Two equal plates, 50 mm apart, form the frame inside each main track of a 513 kg robot.

Datum: y along the track from its middle, z up from the ground.
- Suspension arms swing between the plates on 16 mm pins at z 215, y ±340, ±130 and 70. A 16 mm stop pin lies 35 mm above each.
- Tensioner arms: 16 mm pins at y ±350, z 329. Ramp roller: 22 mm pin at y 584, z 145.
- Between the plates: a rail at z 291 to 303, and jack seats 50 mm long with tops at z 228, y ±497. Their nuts need a spanner.
- Two 80 x 60 mm tubes at y ±260, z 250 carry the frame.
- Road wheels, 140 mm across, rise under the plates to z 181; the front one then stands at y 470, z 111.
- Load ahead of the rail: 1,258 N at the ramp roller, per frame.
- Mud and water. 240 a year.

Every pin position is given, so the plate is mostly an outline drawn round them. Laser cutting makes that outline freely, and S235 welds to rail, seats and tubes without losing strength. The pin holes are reamed in line after welding, since the heat moves them. Cut at their finished size, they would leave the reamer no metal, so the laser makes them 1 mm smaller, 15 and 21 mm, and the reamer opens them to 16 and 22 mm.

The lower edge lies at z 195, 14 mm above the highest wheel. A nose reaches down to the ramp roller and clears the front wheel by the same 14 mm. Two ears rise above the rail for the tensioner pins. Beyond y 480 the top edge drops to z 228, which leaves the jack nuts open to a spanner.

The plate is 6 mm thick. With the ramp load shared by two plates, the weakest section is the neck at y 480, 33 mm high: 629 x 104 / 1,089 = 60 MPa, about a quarter of S235's yield stress. Four 52 mm holes let mud fall out. One shape serves as inner and outer plate.

The model, in CadQuery:

```python
"""Frame plate, drawn flat: x runs along the track (the brief's y), y up from the ground (its z), and z through the thickness."""

from math import cos, radians, sin
import cadquery as cq

BOTH = (-1, 1)


def polar(radius, turn, about=(0, 0)):
    return about[0] + radius * cos(radians(turn)), about[1] + radius * sin(radians(turn))


BAND = 10
TREAD = 10
ROAD_R = 70
ROAD_Z, ROAD_Y = BAND + TREAD + ROAD_R, (-450, -240, -40, 240, 450)
FRAME_GAP, FRAME_T, FRAME_Y, FRAME_Z, RAIL_Z, RAIL_T = 50, 6, 480, 195, 291, 12
SWING_REACH = 110
SWING_DROP = 125
PIVOT_Z = ROAD_Z + SWING_DROP
SWING_WAYS = [1 if y < 0 else -1 for y in ROAD_Y]  # the rear arms trail, the front ones lead
PIVOT_Y = [y + way * SWING_REACH for y, way in zip(ROAD_Y, SWING_WAYS)]
STOP_R = 35
STOP_D = 16
RAMP_AT = (584, 145)  # a pair of rollers backs the climbing ramp
TENSION_Y = 350
TENSION_Z = 329
JACK_Y = 497
JACK_Z = 228
REAMING = 1  # left in the pin holes, off their diameter, for the reamer after welding


def polygon(corners, thickness, radius=0):
    """A plate through (x, y) or (x, y, radius) corners."""
    body = cq.Workplane("XY").polyline([c[:2] for c in corners]).close().extrude(thickness)
    for corner in corners:
        if r := corner[2] if len(corner) > 2 else radius:
            middle = (corner[0], corner[1], thickness / 2)
            body = body.edges(cq.selectors.NearestToPointSelector(middle)).fillet(r)
    return body


FRAME_PIVOTS = [(y, PIVOT_Z) for y in PIVOT_Y] + [(end * TENSION_Y, TENSION_Z) for end in BOTH]

top, tail = RAIL_Z + RAIL_T, JACK_Y + FRAME_GAP / 2 + 10
ear = [(50, top), (20, TENSION_Z + 18, 14), (-20, TENSION_Z + 18, 14), (-50, top)]
ears_of_arms = [(end * TENSION_Y + y, *rest) for end in (1, -1) for y, *rest in ear]
nose = [(JACK_Y + 8, FRAME_Z, 20), (*polar(27, -95, RAMP_AT), 17), (*polar(27, -5, RAMP_AT), 17), (tail + 8, JACK_Z, 20)]
outline = [(-tail, FRAME_Z), *nose, (FRAME_Y, JACK_Z, 4), (FRAME_Y, top), *ears_of_arms, (-FRAME_Y, top), (-FRAME_Y, JACK_Z, 4),
           (-tail, JACK_Z)]

plate = (
    polygon(outline, FRAME_T, 8)
    .pushPoints([(-400, 243), (-65, 243), (12, 256), (400, 243)])
    .circle(26)
    .cutThruAll()  # mud falls out here
    .pushPoints(FRAME_PIVOTS)
    .circle((16 - REAMING) / 2)
    .cutThruAll()
    .pushPoints([(y, PIVOT_Z + STOP_R) for y in PIVOT_Y])
    .circle((STOP_D - REAMING) / 2)
    .cutThruAll()
    .pushPoints([RAMP_AT])
    .circle((22 - REAMING) / 2)
    .cutThruAll()
)

result = plate
```
